Low steel tables hold thick plate under a cutting torch, and swinging plates knock their legs. A tie is wanted between neighbouring legs along the table's long sides. The legs are 90 mm square tubes at 855 mm centres, 324 mm high, and already joined at the top by a rail that reaches down to 264 mm above the floor; the tie's axis lies 125 mm above the floor. Allow for a sideways knock of 3.1 kN, a tenth of the table's load, passing along the tie either way. Hot slag falls on it. Yearly need: 800.

Between the legs' faces there are 855 − 90 = 765 mm, so that is the length, with square-sawn ends for welding.

The knock can push as well as pull, which rules out a light flat. A 30 x 4 mm bar of this length would buckle at about 560 N with pinned ends. Square tube of S235, 30 x 30 x 2 mm, would buckle elastically only above its yield load of 50 kN, and 3.1 kN over its 214 mm² is 14.5 MPa. It weighs 1.3 kg against the flat's 0.7.

No holes or fittings are needed: the welds at both ends close the tube, and slag lies on it without harm. Sawing stock tube to one length is the whole of the work.

CAD program (FreeCAD, mm):

```python
"""Table brace."""

import FreeCAD as App
import Part
from FreeCAD import Vector

BIG_TUBE = 90
TABLE_W = 1800
BRACE = 30
BRACE_T = 2


def rounded_bar(width, height, radius, length):
    """Solid bar along z with rounded long edges, centred on the z axis."""
    box = Part.makeBox(width, height, length, Vector(-width / 2, -height / 2, 0))
    long_edges = [e for e in box.Edges if e.BoundBox.ZLength > length / 2]
    return box.makeFillet(radius, long_edges)


def tube(width, height, wall, length):
    """EN 10219 hollow section."""
    outer = rounded_bar(width, height, 2 * wall, length)
    inner = rounded_bar(width - 2 * wall, height - 2 * wall, wall, length)
    return outer.cut(inner)


LEG_SPAN_X = TABLE_W - BIG_TUBE
size = BRACE
wall = BRACE_T
length = LEG_SPAN_X / 2 - BIG_TUBE

result = tube(size, size, wall, length)
Part.show(result)
```
